The outer half of a motorised wheel hub encloses the reducer and carries the wheel bearing. Measure from its joint with the motor case outward along the axle. The motor case offers a 149.9 mm spigot, 8 mm long, with a 2 mm O-ring in a groove round it that seals against the bore, and eight M6 threads on a 174 mm circle. Inside, the gear ring is 120 mm across and its screw heads reach 56 mm; a 46 mm output boss reaches 66.5 mm. The bearing, 60 mm outside and 37 mm wide, starts at 75 mm, and a 60 × 7 mm lip seal ends at 123 mm. Steering arms pass 100 mm above and below the axis. The wheel puts 3.4 kN at 132 mm, plus 1 kN sideways at the ground, 200 mm below the axis. It faces mud and spray; 60 are needed each year.

Bearing seat and spigot bore must share one axis, which turning gives. Sixty pieces a year don't repay a casting tool, so I start from billets of 6061-T6, light and easy to polish clean.

The outside is 196 mm across, 2 mm inside the arms, and then domes down to an 86 mm nose. The chamber is 128 mm wide and 58 mm deep, clearing the gear ring by 4 mm and its screw heads by 2 mm. A 52 mm bore passes the output boss. The end wall is about 10 mm at its thinnest.

The bearing presses into a 59.94 mm seat against a shoulder, and a circlip groove behind it takes the outward thrust. The seal shares the same bore.

At the nose's root the loads add up to about 380 N m. With a modulus of 47,700 mm³ that is 8 MPa.

The joint screws sit in eight milled scallops, whose seats leave 12 mm under the heads and let a key in from the front.

The model, in CadQuery:

```python
"""Gear case. Z runs outward along the axle; the joint with the motor case lies at z = -17, so a place in the brief is z + 17."""

import cadquery as cq

clear = {3: 3.4, 4: 4.5, 5: 5.5, 6: 6.6, 8: 9, 10: 11}
bore_tight = dict(pivot=0.02, rotor=0.02, wheel=0.06)  # N7; the wheel bearing has the play for a tighter seat
case_front = -17
spigot_d, spigot_end = 150, -9
ring_span = (-12, 34)
cover_d = 196
case_circle = 174
scallop_d, scallop_seat = 16, -5
wheel_bearing, wheel_bearing_z = (30, 60, 37), 58
clip_z = wheel_bearing_z + wheel_bearing[2]
clip_groove = (2.2, 63)  # DIN 472
nose_d, nose_end = 86, 106


def turned(points):
    """Half the section of a round piece about Z, from (diameter, z). A third number is a chamfer there, or a radius if negative."""
    outline = [(p[0] / 2, p[1]) for p in points]
    sketch = cq.Sketch().polygon(outline + outline[:1])
    for d, z, edge in [p for p in points if len(p) > 2]:
        corner = sketch.reset().vertices(cq.selectors.NearestToPointSelector((d / 2, z, 0)))
        sketch = corner.chamfer(edge) if edge > 0 else corner.fillet(-edge)
    return sketch.reset()


wheel_bore = wheel_bearing[1] - bore_tight["wheel"]


def nose(bore):
    """The wheel bearing's seat, from the outside round to the bore behind its shoulder."""
    return [(nose_d, nose_end, 2), (wheel_bore, nose_end, 1), (wheel_bore, wheel_bearing_z), (bore, wheel_bearing_z)]


def gear_case_section():
    room = ring_span[1] + 7
    return turned([(spigot_d, case_front, 1), (cover_d, case_front, 1), (cover_d, 0, -20), (156, 47, -45), (nose_d, 62, -8), *nose(52), (52, room), (128, room), (128, spigot_end + 1), (spigot_d, spigot_end + 1)])


case = cq.Workplane("XZ").placeSketch(gear_case_section()).revolve(360, (0, 0, 0), (0, 1, 0))

groove = cq.Workplane("XY", origin=(0, 0, clip_z)).circle(clip_groove[1] / 2).extrude(clip_groove[0])

scallops = (
    cq.Workplane("XY", origin=(0, 0, scallop_seat))
    .polarArray(case_circle / 2 + scallop_d, 0, 360, 8)
    .slot2D(3 * scallop_d, scallop_d)
    .extrude(nose_end)
)

screw_holes = (
    cq.Workplane("XY", origin=(0, 0, case_front))
    .polarArray(case_circle / 2, 0, 360, 8)
    .circle(clear[6] / 2)
    .extrude(nose_end)
)

result = case.cut(groove).cut(scallops).cut(screw_holes)
```
